This panel closes the connector room at the rear of a robot's base and carries everything that plugs in. We need 400 a year. Measure from the panel's centre, seen from outside, left and up positive.

- The room's window is 510 × 186, in a cast face 580 wide and 241 high. The face has M6 threads at (±267, ±104) and (±110, ±104). A foam gasket lies between, with 4 mm spacers on the screws.
- Two sockets at (±50, -22): cut-out 35 × 112, M4 screws at ±16 and ±65 from each centre.
- Air fitting M14 at (-130, -52).
- Battery case at (175, 48): M4 screws 78 either side, lead through the middle.
- Circuit board inside at (175, -42): M3 posts at ±45, ±30.
- Earth screw M5 at (-190, -52).

It is washed down daily with salt water, and plugs are pushed and pulled by hand.

Every feature is a hole in a flat face, so I laser-cut the panel from plate and need no tool. Salt water calls for stainless, 316L, passivated after cutting and tapping; 304 would pit, soonest under the gasket and the screw heads.

At 560 × 230 the plate laps the window by 25 at the sides and 22 above and below, which gives the gasket a land all round and stays inside the cast face. The corners have a radius of 8.

I take 5 mm. It stays flat between screws that stand up to 220 apart, and it is thick enough to tap: M5 gets six turns and M4 seven. So sockets, battery case, board posts and earth screw need no loose nuts behind the panel. But these threads run right through into the room, and those of the posts and the earth screw come out bare on the washed face. Dry, they would let salt water creep in, so I have all fifteen screws and posts sealed: thirteen in a removable anaerobic thread sealant, with activator, as it sets slowly on passivated steel, and the battery case's two in neutral-cure silicone, as the anaerobic can crack the case's ABS. The sealant is kept off the plate under the earth screw's lug and the board posts' shoulders, which make their contact there: the posts earth the screens of the encoder cables. Only the air fitting, in a plain hole of 14.5, has its own nut. The battery's lead gets a hole of 24. The laser cuts all outlines and the eight clearance holes of 6.6; the fifteen small threads are drilled and tapped afterwards.

The model, in CadQuery:

```python
"""Connector panel, placed as on the base: x forward, y left, z up. Its centre is at y = 0, z = 122, and its outer face at x = -479. Stainless steel 316L, passivated after cutting and tapping."""

import cadquery as cq

CLEAR = {3: 3.4, 4: 4.5, 5: 5.5, 6: 6.6, 8: 9, 10: 11, 12: 13.5, 16: 17.5, 20: 22, 24: 25}


def corners(u, v, centre=(0, 0)):
    return [(centre[0] + a * u, centre[1] + b * v) for a, b in ((1, 1), (-1, 1), (-1, -1), (1, -1))]


BOX_X = -470
SPACER_L = 4
PANEL_T = 5
PANEL_X = BOX_X - SPACER_L - PANEL_T
PANEL_SIZE = (560, 230)
PANEL_MIDDLE = (0, 122)
PANEL_SCREWS = corners(267, 104, PANEL_MIDDLE) + corners(110, 104, PANEL_MIDDLE)
SOCKETS, SOCKET_CUTOUT = [(-50, 100), (50, 100)], (35, 112)  # Han 24B cut-out
SOCKET_SCREWS = corners(16, 65)
AIR_INLET, EARTH_STUD, BATTERY_CASE, BOARD_AT = (-130, 70), (-190, 70), (175, 170), (175, 80)
BATTERY_SCREWS = [(-78, 0), (78, 0)]
BOARD_SCREWS = corners(45, 30)


def moved(points, centre):
    return [(p[0] + centre[0], p[1] + centre[1]) for p in points]


# These threads run right through into the room: their screws and posts are set in anaerobic thread sealant, with activator, but the battery case's two screws in neutral-cure silicone
PANEL_TAPS = [
    ([p for socket in SOCKETS for p in moved(SOCKET_SCREWS, socket)] + moved(BATTERY_SCREWS, BATTERY_CASE), 4),
    (moved(BOARD_SCREWS, BOARD_AT), 3),
    ([EARTH_STUD], 5),
]


def oblongs(width, height, radius, centres):
    """Plates of the panel's thickness, with rounded corners."""
    return (
        cq.Workplane("YZ", origin=(PANEL_X, 0, 0))
        .pushPoints(centres)
        .rect(width, height)
        .extrude(PANEL_T)
        .edges("|X")
        .fillet(radius)
    )


panel = (
    oblongs(*PANEL_SIZE, 8, [PANEL_MIDDLE])
    .cut(oblongs(*SOCKET_CUTOUT, 2, SOCKETS))
    .pushPoints(PANEL_SCREWS).circle(CLEAR[6] / 2).cutBlind(PANEL_T)
    .pushPoints([AIR_INLET]).circle(14.5 / 2).cutBlind(PANEL_T)
    .pushPoints([BATTERY_CASE]).circle(24 / 2).cutBlind(PANEL_T)
)

for points, m in PANEL_TAPS:
    panel = panel.pushPoints(points).circle(m / 2).cutBlind(PANEL_T)

result = panel
```
